- Forearm and gripping hand of a toy robot, in one fixed pose. Fingers curl inwards on both the left and the right arm.
- Datum: centre of the elbow's mouth, lengths in mm along the forearm.
- Upper arm: two shells that close round the forearm's end, cemented. Going inwards, their socket is 8.3 across for 2.65, then 6.1 across past a rib about 0.9 thick, then 7.5 across to a depth of 4.75. Beyond the first step it has flats 5.5 apart, parallel to the forearm's axis and to the line from one arm to the other.
- The elbow's rim is about 10 across.
- Load: 90 N for ten seconds at the wrist, 22 out from the mouth, across the arm or along it.
- No sharp points; the hand should end within 40 of the mouth.
- 400,000 a year, for both sides together.

Both arms use the same piece. The stub's flats are symmetrical, so half a turn makes a left hand into a right one, and one mould is enough.

The stub is a round shank, 8.2 across and 2.6 long, that takes the bending. Behind it a 6 mm neck and a 7.4 mm head, flatted to 5.4, catch behind the socket's rib. A pull along the arm therefore doesn't hang on the cement alone, and the hand can't twist.

Across the arm, 90 N × 22 mm on a section modulus of 53 mm³ gives 37 MPa at the mouth. ABS stands about 42 briefly, so the test is close and a lasting load would be too much.

A slide cores the piece from the elbow, 3.4 mm wide and narrowing, to 1.5 mm inside the hand. It avoids sink marks and takes little strength from the stub.

The forearm tapers to a flared cuff. The fingers end 34.4 out, with outlines rounded by 0.45.

CAD program (build123d, mm):

```python
"""Forearm."""

import math
from build123d import *

Z = Vector(0, 0, 1)
HUNG = Align.CENTER, Align.CENTER, Align.MAX
DRAFT = 0.6
STUB_D, STUB_SHANK, STUB_NECK, STUB_HEAD, STUB_FLATS, STUB_CORE = 8.2, 2.6, (6, 1), (7.4, 1.1), 5.4, 3.4  # neck and head as (diameter, length)
STUB_L = STUB_SHANK + STUB_NECK[1] + STUB_HEAD[1]
FOREARM_LINE = [(4.35, 0), (4.35, 0.7), (4.75, 0.9), (4.75, 1.5), (5.05, 1.9), (5.05, 3.5), (3.55, 16), (3.8, 16.2), (4.15, 21), (3, 21.3), (3, 22.6)]  # radius, length
FINGER_LINE = [(-3.6, 22), (2.2, 22), (3, 29.4), (-2.6, 33.4), (-3.5, 32.2), (0.8, 29), (0, 25.6), (-3.6, 25.2)]
MIDDLE_FINGER_LINE = [(1, 27), (3.3, 27), (3.6, 29.8), (-3.2, 34.6), (-4.2, 33), (1.2, 29.3)]
BACK_PLATE_LINE = [(1.5, 22.2), (3.1, 22.2), (3.9, 27.6), (3.1, 28.6), (1.5, 28.6)]
THUMB_LINE = [(-3.6, 22.2), (-1.2, 22.2), (-1.6, 26), (-4.4, 30.4), (-5.5, 29.8), (-5.4, 25.5)]
HAND_W, MIDDLE_FINGER_W, BACK_PLATE_W, THUMB_W = 7.6, 4.4, 6, 4


def peg(at, way, d, length, draft=DRAFT):
    """A round pin that narrows along its way, or widens if the draft is negative."""
    plane = Plane(at, z_dir=way)
    if not draft:
        return Solid.make_cylinder(d / 2, length, plane)
    return Solid.make_cone(d / 2, d / 2 - length * math.tan(math.radians(draft)), length, plane)


def turned(profile, at=(0, 0, 0), way=Z):
    """A solid of revolution from (radius, height) corners."""
    face = Face(Wire.make_polygon([(r, 0, h) for r, h in profile]))
    return Solid.revolve(face, 360, Axis.Z).moved(Plane(at, z_dir=way).location)


def stub(play=0):
    """A round shank that takes the bending, and a flatted head that keys it and catches behind a rib of the shells."""
    r, neck_r, head_r = (d / 2 + play for d in (STUB_D, STUB_NECK[0], STUB_HEAD[0]))
    shank, head, end = -STUB_SHANK - play, STUB_HEAD[1] - STUB_L + play, -STUB_L - play
    with BuildPart() as part:
        add(turned([(0, shank), (neck_r, shank), (neck_r, head), (head_r, head), (head_r, end + 0.4), (head_r - 0.4, end), (0, end)]))
        Box(2 * STUB_D, STUB_FLATS + 2 * play, 20, mode=Mode.INTERSECT)
        Cylinder(r, -shank, align=HUNG)
    return part.part


def forearm_core():
    return peg((0, 0, -STUB_L), Z, STUB_CORE, STUB_L + FINGER_LINE[0][1] + 1.5, 1.2)


with BuildPart() as forearm:
    with BuildSketch(Plane.XZ):
        Polygon((0, 0), *FOREARM_LINE, (0, FOREARM_LINE[-1][1]), align=None)
    revolve(axis=Axis.Z)
    for line, wide in ((FINGER_LINE, HAND_W), (MIDDLE_FINGER_LINE, MIDDLE_FINGER_W), (BACK_PLATE_LINE, BACK_PLATE_W), (THUMB_LINE, THUMB_W)):
        with BuildSketch(Plane.XZ) as outline:
            Polygon(*line, align=None)
            fillet(outline.vertices(), 0.45)
        extrude(amount=wide / 2, both=True, taper=1)
    add(stub())
    add(forearm_core(), mode=Mode.SUBTRACT)

result = forearm.part
```
